- Spreads a carrying handle's pull into a thin sheet-steel cover, from inside.
- Datum: the point under the handle's middle, on the inner face of the 1.2 mm top; x along the handle.
- Handle: four M5 screws on 134 x 13, reaching 5 mm below the inner face. There is no room to hold nuts once the cover is closed.
- Two clips for a 4 mm lead hang below at x = ±45, y = -3.5, on M3 x 6 screws through 2.4 mm of clip.
- Room: socket nuts 89 to the left, a motor 48 to the rear; 17.5 to the front the flat top ends and bends down into a slope.
- Load: 160 N upward, shared by the four screws, with jolts.
- Damp workshop air; 400 a year.

Thin sheet would dish round four nuts, and it is too thin to hold a thread. One steel strip solves both: laser cut from 5 mm S235, 150 x 26 mm with R3 corners, tapped and zinc plated.

The 5 mm thickness matches the length of screw below the sheet, so each M5 thread is used in full and nothing sticks out. Each screw carries about 40 N. With the threads in the strip, the handle can be changed from outside with the cover closed, as long as the screws at one end stay in to hold the strip up.

The strip reaches 8 mm beyond the screws at each end and 6.5 mm at each side, so the pull goes into the sheet over its whole length and not at four points. Its end stays more than 14 mm short of the socket's nuts, and its front edge 4.5 mm short of the bend. Two M3 threads take the lead's clips, with 3.6 mm of screw in each, which saves two more holes in the cover.

The part in CadQuery (millimetres):

```python
"""Backing strip. z = 0 is its underside; the upper face, z = 5, lies against the cover, at the brief's datum."""

import cadquery as cq

SIDES = (-1, 1)
HANDLE_SCREWS = (134, 13)
STRIP_L, STRIP_W, STRIP_T = 150, 26, 5
STRIP_CLIPS = [(s * 45, -3.5) for s in SIDES]  # for the buttons' lead


strip = (
    cq.Workplane("XY")
    .rect(STRIP_L, STRIP_W)
    .extrude(STRIP_T)
    .edges("|Z")
    .fillet(3)
)
strip = (
    strip.cut(
        cq.Workplane("XY").rarray(*HANDLE_SCREWS, 2, 2).circle(5 / 2).extrude(STRIP_T)
    )
    .cut(cq.Workplane("XY").pushPoints(STRIP_CLIPS).circle(3 / 2).extrude(STRIP_T))
)

result = strip
```
